The output flange takes the torque of a robot joint's gear, 120 Nm lasting and 150 Nm at peak, into the next link.

Heights are from that link's shoulder, along the joint's axis.
- The link has an aluminium rim up to 13.5 mm, with a 103 mm H7 seat and a ledge at −3 mm. Below 0 the bore is 102 mm. Twelve radial M4 screws, at 7.3 mm, clamp the rim onto the flange; a 3 mm dowel at 10.5 mm clocks it.
- The gear's steel ring, 85 mm across, sits at 4 mm. Sixteen M4 screws on a 77 mm circle come through the flange from the link's side. Its bearing, 88.9 mm across, starts at 13 mm, and a fixed 110 mm ring at 15 mm.
- A 28 × 35 × 4 mm shaft seal ends at 4 mm.
- A cable tube, 22 mm outside and 17 mm inside, is bonded in below the seal.

Yearly need: 6,000. The joint may run 40 K above room temperature.

Almost everything here is round and concentric, so I turn it, then drill. I choose C45 steel, nickel-plated. The gear ring is steel too, so heat does not open the 0.04 mm pilot that centres it. In aluminium, 40 K would add 85 × 12e-6 × 40 = 0.04 mm. The drawback is at the outside, where the aluminium rim grows away from the steel and grips less when warm.

The flange is a dish. Its floor is 7 mm thick, and the sixteen heads sink into it, leaving 2.8 mm of steel under each. Its wall stands round the gear ring, 6.5 mm thick, and gives the radial M4 their thread without adding length.

The outside is 102.99 mm, held to js6, because the screws must close the rim onto it before they grip. A 101.8 mm nose enters the narrower bore at the bottom. In the middle, a hub reaches down to −9 mm and gives the cable tube a 7.5 mm long seat.

CAD program (build123d, mm):

```python
"""Arm output flange."""

import math
from types import SimpleNamespace
from build123d import *

PLUG_PLAY = 0.04
RIM_PLAY = 0.01  # a flange in its joint rim, H7/js6: so close that the radial screws (M4 at 2.8 Nm) clamp the rim on it
LEAD_IN = 0.4
PITCH = {2: 0.4, 2.5: 0.45, 3: 0.5, 4: 0.7, 6: 1, 8: 1.25, 10: 1.5, 12: 1, 17: 1, 20: 1.5}  # from M12 up they are fine threads
CLEAR = {2: 2.4, 2.5: 2.9, 3: 3.4, 4: 4.5, 6: 6.6, 8: 9}
HEAD = {2: (3.8, 1.5), 2.5: (4.5, 2), 3: (5.5, 2.5), 4: (7, 3), 6: (10, 5), 8: (13, 6)}  # ISO 4762: head, key
COUNTERBORE = {3: 6.5, 4: 8}  # DIN 974-1
BOLTS, BOLT_START = 8, 22.5
CAP_RING_T = 2.5
COVER_T = 2
GASKET_GAP = 1.35
CAP_ANGLES = (45, 135, 225, 315)
SPOT_DEPTH = 0.5
RIM_ANGLES = range(15, 360, 30)
RIM_DOWEL = 3
RIM_SLOT = 5
STATIC_GROOVE = 1.3
STATIC_GLAND = 0.8
SEAL_LEAD, NOSE_TOP, NOSE_PLAY = 1.5, 2.5, 0.2  # the link's bore narrows at 18 degrees from 1.5 mm down to 0; the nose that enters it has 0.2 mm of play, and widens from 1.5 to 2.5 mm
RING_H = 3
RING_GAP = 0.5
BOARD_T = 1.6
READER_H = 9.5
TUBE_BEARING_W = 4
STACK_PILOT = 2.5
UNDER_BOARD = 3.5  # room for socket pins of 2 mm and the parts on the board's back


def thread_depth(d, engaged):
    """How deep a blind hole is drilled for a screw that goes in so far."""
    return engaged + 3.5 * PITCH[d]


def joint_size(**sizes):
    """A joint's sizes, with the heights that follow from stacking its parts."""
    s = SimpleNamespace(**sizes)
    s.r, s.gear_r, s.carrier_r = s.d / 2, s.gear_d / 2, s.stator_d / 2 + 3
    s.neck_r, s.plug_r = s.r - 0.2, s.gear_r - s.rim_wall
    s.seal_bore_r = s.plug_r - s.seal_step
    s.rim_dowel_z, s.brim_pilot_r = s.rim_h - RIM_SLOT + RIM_DOWEL / 2 + 0.5, s.race_r + 2
    s.spline_top = s.spline_z + s.spline_h
    s.brim_z = s.spline_top + s.roller_w + 1
    s.spigot_z, s.carrier_z = s.brim_z - 2, s.brim_z + s.brim_t
    s.web_z = s.carrier_z + s.carrier_t
    s.web_top = s.web_z + s.web_t
    s.floor_z, s.land_r = s.web_top + SPOT_DEPTH, s.gear_r + s.gland
    s.spline_screw_z = s.bolt + 0.2 - s.recess
    s.spline_thread_top = s.spline_screw_z + thread_depth(s.bolt, s.spline_screw)
    s.plate_r = s.stator_d / 2 + 1.5
    s.plate_top = s.carrier_z + 3
    s.front_bearing_z = s.plate_top - s.bearing_w
    s.snap_z = s.front_bearing_z - s.snap_ring[0]
    s.nose_z = s.snap_z - 0.8 - s.seal_w
    s.retainer_bolt_r, s.retainer_r = s.bearing_d / 2 + 4.5, s.bearing_d / 2 + 8.5
    s.drive_screw_z, s.drive_screw_bore = s.web_z - s.drive_screw[0] - 0.3, round(HEAD[s.drive_screw[0]][0] + 0.4, 1)
    s.stator_z = s.plate_top + 2.5
    s.stator_top = s.stator_z + s.stator_h
    s.rear_bearing_z = s.stator_top + 1.5
    s.spring_top = s.rear_bearing_z + s.bearing_w + 1
    s.brake_z = s.spring_top + STACK_PILOT
    s.brake_pilot_r = s.bearing_d / 2 - 1.5
    s.reader_z = s.brake_z + s.brake_h
    s.reader_top = s.reader_z + READER_H
    s.motor_ring_z = s.reader_z + RING_GAP
    s.output_ring_z = s.motor_ring_z + RING_H + RING_GAP
    s.roof_z = s.output_ring_z + RING_H + RING_GAP
    s.tube_top = s.roof_z + TUBE_BEARING_W
    s.reader_boss_r = s.tube_bearing_d / 2 + 1.5
    s.board_z = s.reader_top + UNDER_BOARD
    s.board_top = s.board_z + BOARD_T
    s.cable_plate_z = s.board_top + s.upper_post
    s.housing_top = s.length - CAP_RING_T
    s.cover_z = s.housing_top - COVER_T
    s.cam_d, s.ring_seat_d, s.shaft_bore = s.shaft_d - 2, s.shaft_d - 3, s.shaft_d - 6
    s.output_ring_r, s.motor_ring_r, s.reader_r = s.ring_seat_d / 2 + 1, s.ring_seat_d / 2 + 4.5, s.ring_seat_d / 2 + 6.3
    s.cam_seat_r, s.cam_top, s.key_l, s.key_z = s.cam_d / 2 + 0.25, s.spline_top + 3, s.spline_h, s.spline_z + s.spline_h / 2 + 2
    s.gasket_z, s.pilot_seal_z = s.cover_z - GASKET_GAP, STATIC_GROOVE + 0.1 - s.recess
    s.tube_d, s.tube_seat_d = s.shaft_bore - 1, s.shaft_bore - 2
    s.lead_r = s.stator_d / 2 - 1.2 - s.lead_hole / 2
    return s


ARM = joint_size(
    name="Arm", d=116, length=140, neck_z=74, neck_x=66, blend=6, cap_ring_r=47.5, cap_bolt_r=52.5, cap_screw=(3, 12),
    gear=25, gear_d=110, spline_d=85, teeth_d=63.5, brim_bore=80, race_r=44.5,
    spline_z=4, spline_h=10, roller_w=20, brim_t=3, spline_bolt_r=38.5, spline_bolts=16, web_bolt_r=51, web_bolts=(12, 0), web_dowel=195,
    recess=3, rim_h=13.5, rim_wall=3.5, seal_step=0.5, rim_screw_z=7.3, face_screw=(4, 10), hub_z=-9, bolt=4, spline_screw=20, web_screw=25, drive_screw=(3, 12), dowels=(8, 18),
    bore_r=54.6, bore_draft=0.6, cap_boss_r=3.6, cover_boss=5.2, gate_flat=0.3, gate_angle=CAP_ANGLES[0], carrier_t=6, web_t=5.5, gland=1.8, spline_seal=67, brim_seal=90,
    cable_bore=17, journal_d=20, tube_bearing="6704", tube_bearing_d=27,
    shaft_d=30, rotor_seat_d=34, bearing="6806", bearing_d=42, bearing_w=7, seal_w=4, seal_wall=3.5, snap_ring=(1.5, 2.3), waves=5, preload=24,
    stator_d=85, stator_bore=52, stator_h=31, lead_hole=6, brake_d=71, brake_h=15, brake_bolt_r=32, brake_screw=(3, 25),
    post=3, post_af=5.5, post_r=39.5, upper_post=8, board_r=47, board_hole=22, notch=6, notches=(128, 300, 280), eye_r=47.5, grommet=(4.2, 7, 9.5), nano_fits=[((-35.5, -12), 0)],
    motor="48 V 1.9 Nm 14 A rms, peak 4 Nm, back-EMF crest 11.6 mV/rpm", brake="24 V 2 Nm 10 W, closes in 25 ms", gear_torques=(87, 140, 204), rated=120, peak=150,
    grams=dict(spline=170, flexspline=135, cam=190, inner=370, outer=445, stator=600, rotor=225, brake=330, disc=50, reader=30, ring=12),
)
UP = (Align.CENTER, Align.CENTER, Align.MIN)


def polar(r, angle):
    return r * math.cos(math.radians(angle)), r * math.sin(math.radians(angle))


def spots(r, angles):
    return [polar(r, angle) for angle in angles]


def circle_of(r, count=BOLTS, start=BOLT_START):
    return spots(r, [start + k * 360 / count for k in range(count)])


def chamfered(outline):
    """The corners (r, z) of a closed outline; a third number breaks that corner."""
    corners = []
    for before, corner, after in zip([outline[-1], *outline], outline, [*outline[1:], outline[0]]):
        if len(corner) == 2:
            corners.append(corner)
            continue
        for other in (before, after):
            share = corner[2] / math.dist(corner[:2], other[:2])
            corners.append((corner[0] + (other[0] - corner[0]) * share, corner[1] + (other[1] - corner[1]) * share))
    return corners


def turned(outline, mode=Mode.ADD):
    with BuildSketch(Plane.XZ) as section:
        Polygon(*chamfered(outline), align=None)
    revolve(section.sketch, Axis.Z, mode=mode)


def holes(centres, d, bottom, top, plane=Plane.XY):
    with BuildSketch(plane.offset(bottom)) as pattern:
        with Locations(*centres):
            Circle(d / 2)
    extrude(pattern.sketch, amount=top - bottom, mode=Mode.SUBTRACT)


def radial(r, z, angle, plane=Plane.XY):
    """A plane that looks away from the axis of the given one."""
    return Plane(plane.location * Rot(0, 0, angle) * Pos(r, 0, z) * Rot(0, 90, 0))


def radial_holes(r, z, angles, d, depth):
    with Locations(*[radial(r - depth, z, angle) for angle in angles]):
        Cylinder(d / 2, depth + 0.5, align=UP, mode=Mode.SUBTRACT)


def plug_outline(s, groove=False):
    """The end of a flange that goes into a rim first. Where the rim's bore has a step, a nose enters the narrower part."""
    outer, nose, root = s.plug_r - RIM_PLAY / 2, s.seal_bore_r - NOSE_PLAY / 2, s.seal_bore_r - STATIC_GLAND
    if not s.seal_step:
        return [(outer, -s.recess, LEAD_IN)]
    low, high = s.pilot_seal_z - STATIC_GROOVE / 2, s.pilot_seal_z + STATIC_GROOVE / 2
    gland = [(nose, low), (root, low), (root, high), (nose, high)] if groove else []
    return [(nose, -s.recess, LEAD_IN), *gland, (nose, SEAL_LEAD), (outer, NOSE_TOP)]


def plug_holes(s, depth):
    """What a flange needs to sit in a joint rim."""
    radial_holes(s.plug_r, s.rim_screw_z, RIM_ANGLES, s.face_screw[0], depth)
    radial_holes(s.plug_r, s.rim_dowel_z, [0], RIM_DOWEL, depth)


def output_flange_outline(s):
    """A dish: its wall stands round the circular spline and takes the radial screws."""
    outer, wall, pilot, seal_r = s.plug_r - RIM_PLAY / 2, s.race_r + 0.5, (s.spline_d + PLUG_PLAY) / 2, s.cam_d / 2 + s.seal_wall
    hub, seal_z, step = s.tube_seat_d / 2 + 4, s.spline_z - s.seal_w, s.spline_z + 1.2
    return [(s.cable_bore / 2, s.hub_z, 0.8), (hub, s.hub_z, LEAD_IN), (hub, -s.recess), *plug_outline(s), (outer, s.rim_h, 0.3), (wall, s.rim_h, 0.3), (wall, step),
            (pilot, step, 0.3), (pilot, s.spline_z), (seal_r, s.spline_z, LEAD_IN), (seal_r, seal_z), (s.tube_seat_d / 2, seal_z, LEAD_IN), (s.tube_seat_d / 2, s.hub_z + 1.5), (s.cable_bore / 2, s.hub_z + 1.5)]


def spline_spots(s):
    return circle_of(s.spline_bolt_r, s.spline_bolts, BOLT_START / 2)


s = ARM

with BuildPart() as piece:
    turned(output_flange_outline(s))
    plug_holes(s, s.plug_r - s.race_r)
    holes(spline_spots(s), CLEAR[s.bolt], -s.recess, s.spline_z)
    holes(spline_spots(s), COUNTERBORE[s.bolt], -s.recess, s.spline_screw_z)

result = piece.part
```
